At each end of a servo motor's stator the coils must turn round the teeth without touching iron. Design the piece that does this; the same piece should fit both ends.

Heights are from the stack's end face, radii from the axis. The stack has twelve teeth 11 mm wide, from radius 37 to their roots at 52.5. It has four 3 mm holes at radius 56.8, at 30, 150, 210 and 330°. Slot liners 0.25 mm thick stand 2 mm out along the teeth. Each coil lies between radii 40.1 and 52.15; it builds up 3.4 mm thick at the inner end and 6.6 mm at the outer one.

The housing is shrunk over the stack in a 122 mm bore, which narrows to 120.5 mm behind the stack. Two pins at the top, 90°, reach in to radius 58.7 and run in a notch along the stack; one insulator must pass them as the stator goes in.

The winding runs above 100 °C on a 220 V supply and is set in resin. We need 40,000 pieces a year.

Twelve saddles with walls on one ring call for injection moulding. Glass-filled PA6 of V0 grade insulates, stays stiff when warm and resists flame.

Each saddle is 10.7 mm wide, so it sits between the liners, and 3.2 mm high, so it lifts the wire clear of their ends. Its edges are rounded by 0.5 mm for the enamel. The outer wall is 9.8 mm high, level with the coil's thickest part (3.2 + 6.6). The inner wall needs only 8 mm for a head of 6.6 mm. Both are 1.6 mm thick and drafted by 1°.

The ring is 2 mm thick and 117.5 mm across, at least 1.5 mm clear of the housing all round. Two opposite flats, 115 mm apart, pass the pins with 1.2 mm to spare whichever way round the piece is fitted. Four tapered pegs locate it. The mould parts at the face that lies on the stack.

CAD program (build123d, mm):

```python
"""End insulator."""

import math
from build123d import *

FRAME = 130
DRAFT_OUT = 1
TEETH = 12
TOOTH_W = 11
TOOTH_ROOT = 52.5
TOOTH_PITCH = 360 / TEETH
PEG_R = 56.8
PEG_ANGLES = (30, 150, 210, 330)
PEG_D = 2.7
PEG_L = 3
INSULATOR_D, INSULATOR_T, INSULATOR_WALL, INSULATOR_PLAY = 117.5, 2, 1.6, 0.15
INSULATOR_FLATS = 115  # across the rim's two flats, which leave the stack's notch open for the housing's pins either way round
SADDLE_H, SADDLE_EDGE, OUTER_WALL_W, OUTER_WALL_H, INNER_WALL_H = 3.2, 0.5, 22, 9.8, 8
COIL_FROM = 40.1
DOWN = (Align.CENTER, Align.CENTER, Align.MAX)


def polar(r, angle):
    return r * math.cos(math.radians(angle)), r * math.sin(math.radians(angle))


def outline(points, plane=Plane.XY):
    """A closed sketch through (x, y) or (x, y, corner radius)."""
    with BuildSketch(plane) as sketch:
        with BuildLine():
            Polyline(*[p[:2] for p in points], close=True)
        make_face()
        for x, y, radius in (p for p in points if len(p) == 3):
            fillet(sketch.vertices().sort_by_distance((x, y, 0))[0], radius)
    return sketch.sketch


w, root = TOOTH_W / 2 - INSULATOR_PLAY, TOOTH_ROOT + INSULATOR_PLAY
with BuildPart() as insulator:
    with BuildSketch():
        Circle(INSULATOR_D / 2)
        Rectangle(FRAME, INSULATOR_FLATS, mode=Mode.INTERSECT)
        RegularPolygon(root, TEETH, major_radius=False, rotation=TOOTH_PITCH / 2, mode=Mode.SUBTRACT)
    extrude(amount=INSULATOR_T)
    # a saddle on each tooth, between the liners' ends, with two walls that hold the coil's head
    with BuildPart(mode=Mode.PRIVATE) as saddle:
        section = outline([(-w, 0), (w, 0), (w, SADDLE_H, SADDLE_EDGE), (-w, SADDLE_H, SADDLE_EDGE)], Plane.YZ.offset(COIL_FROM - 1))
        extrude(section, amount=root - COIL_FROM + 2, dir=(1, 0, 0))
        for middle, width, height in ((COIL_FROM - INSULATOR_WALL / 2, 2 * w + 0.1, INNER_WALL_H), (root + 0.1 + INSULATOR_WALL / 2, OUTER_WALL_W, OUTER_WALL_H)):
            with BuildSketch(), Locations((middle, 0)):
                Rectangle(INSULATOR_WALL, width)
            extrude(amount=height, taper=DRAFT_OUT)
    with PolarLocations(0, TEETH):
        add(saddle.part)
    with Locations(*[polar(PEG_R, a) for a in PEG_ANGLES]):
        Cone(PEG_D / 2 - 0.15, PEG_D / 2, PEG_L, align=DOWN)

result = insulator.part
```
